A zoom camera on a robot arm needs a protective housing that stands on the front of a plastic case. The camera is a cylinder, 31 mm in diameter and 34 long, gives off 1.5 W, and has one coaxial lead of 1.1 mm at its back. It should sit slightly behind the housing's mouth, so that a knock does not meet the lens.

Datum: the camera's axis where it meets the case's front. The wall there is 2.5 mm thick with a 16.3 mm hole, and a 3 mm ring nut, M16 × 1, is available behind it. Behind the case's front face 10 mm are free, wall included. The case's nearest edge is 22 mm from the axis and rounded by 3 mm, so the flat front ends at 19 mm there, and a second barrel, 28 mm across, stands 40 mm away.

It works outdoors in dust and sun, and stray reflections are unwelcome. Five a year.

All of it is round, so it is turned from 6061 bar. The metal spreads the camera's 1.5 W, and black anodising keeps reflections down.

The bore is 31.1 mm, for bonding the camera in, and 36 mm deep, so the lens sits 2 mm behind the mouth. The mouth has a 1 mm chamfer. Outside, the barrel steps from a 42 mm foot to 38 and 36 mm, with a 38 mm lip at the front. Behind the lip the wall round the camera is 2.45 mm thick. The foot stays 1 mm inside the case's outline and 5 mm from the other barrel. It reaches up to 2 mm over the rounded edge, where a gap of up to 0.8 mm stays open under its rim; round the hole it still lies on at least 10 mm of flat wall.

A hollow M16 × 1 stud, 7 mm long, passes the 2.5 mm wall and the 3 mm nut with 1.5 mm to spare. Its 10 mm bore lets the lead through. One nut fixes the barrel, and the camera can be turned upright before it is tightened.

The model, in CadQuery:

```python
"""Zoom barrel."""

import cadquery as cq

ZOOM_STEPS = [(42, 6), (38, 22), (36, 41), (38, 43)]
ZOOM_CAMERA = (31, 34)
BOND = 0.1

BARREL_STUD = 7  # M16 x 1


def barrel_profile(steps, camera):
    """z from the box's front face forward."""
    seat, end = steps[-1][1] - camera[1] - 2, steps[-1][1]
    outside = []
    for (d, z), (_, start) in zip(steps, [(0, 0)] + steps):
        outside += [(d / 2, start), (d / 2, z)]
    return [(5, -BARREL_STUD), (8, -BARREL_STUD), (8, -2), (7.3, -2), (7.3, 0), *outside, ((camera[0] + BOND) / 2, end), ((camera[0] + BOND) / 2, seat), (5, seat)]


profile = barrel_profile(ZOOM_STEPS, ZOOM_CAMERA)

result = (
    cq.Workplane("XZ")
    .polyline(profile)
    .close()
    .revolve(360, (0, 0, 0), (0, 1, 0))
    # stud
    .faces("<Z").edges(cq.selectors.RadiusNthSelector(-1)).chamfer(0.7)
    # flange
    .edges(cq.selectors.RadiusNthSelector(-1)).edges(">Z").chamfer(0.5)
    # mouth, inside and outside
    .faces(">Z").edges(cq.selectors.RadiusNthSelector(0)).chamfer(1)
    .faces(">Z").edges(cq.selectors.RadiusNthSelector(-1)).chamfer(0.5)
)
```
